This is the visible front of a kiosk's keyboard drawer, and it takes a 200 N pull on the handle while the drawer is locked. Heights are from the lower edge of the kiosk's nose, which is 550 mm wide and 101 high. The drawer's opening in it is 480.5 mm wide, from 8 to 76 mm up. The tray behind is 454 mm wide; its 1.5 mm floor has its underside 18 mm up, and its side walls rise to 46. The handle has M4 threads 76 mm apart, with 9 mm washers under the screw heads. The cam lock needs a 19 mm hole with 16 mm flats; its cam reaches 43 mm and must bear from about 79 to 86 mm up. No screws may show. It is used indoors, and the yearly need is 200.

Pull and lock work against each other here. The cam holds at about 79 mm, some 60 mm above the tray's floor, so the panel bends along its weld to that floor with 200 × 60 = 12,000 Nmm. Over a 100 mm strip of 3 mm plate that is 80 MPa. At 1.5 mm it would be 320, beyond the yield of S235, so I use 3 mm S235.

The panel is 530 x 98 mm with 8 mm corners. It covers the opening by about 25 mm at each side, 8 below and 22 above, and stays inside the nose's outline.

The lock's hole is 43 mm up, which puts the cam's tip at 86. The handle's two 4.5 mm holes are 13 mm up, under the tray's floor, where the washers just clear it. The screws go in from behind and take no room from the keyboard. The panel is laser cut, welded to the tray and powder coated with it.

The part in CadQuery (millimetres):

```python
"""Drawer front."""

from math import cos, radians
import cadquery as cq

CUT_PLAY = 0.4
M4_CLEAR = 4.5
FRONT_W, FRONT_H, FRONT_T, FRONT_R = 530, 98, 3, 8
HANDLE_Z = 13
HANDLE_R = 16
HANDLE_TURN = 60
BOW_R = 60
HANDLE_PITCH = 2 * (HANDLE_R * (1 - cos(radians(HANDLE_TURN))) + BOW_R * cos(radians(HANDLE_TURN)))
LOCK_Z = 43
LOCK_D = 19
LOCK_FLATS = 16


def double_d(play=0):
    flats = cq.Workplane("XY").rect(LOCK_FLATS + play, 2 * LOCK_D).extrude(-FRONT_T)
    return cq.Workplane("XY").circle((LOCK_D + play) / 2).extrude(-FRONT_T).intersect(flats)


result = (
    cq.Workplane("XY")
    .center(0, FRONT_H / 2)
    .rect(FRONT_W, FRONT_H)
    .extrude(-FRONT_T)
    .edges("|Z")
    .fillet(FRONT_R)
    .cut(double_d(CUT_PLAY).translate((0, LOCK_Z, 0)))
    .faces(">Z")
    .workplane(origin=(0, 0, 0))
    .pushPoints([(s * HANDLE_PITCH / 2, HANDLE_Z) for s in (-1, 1)])
    .hole(M4_CLEAR)
)
```
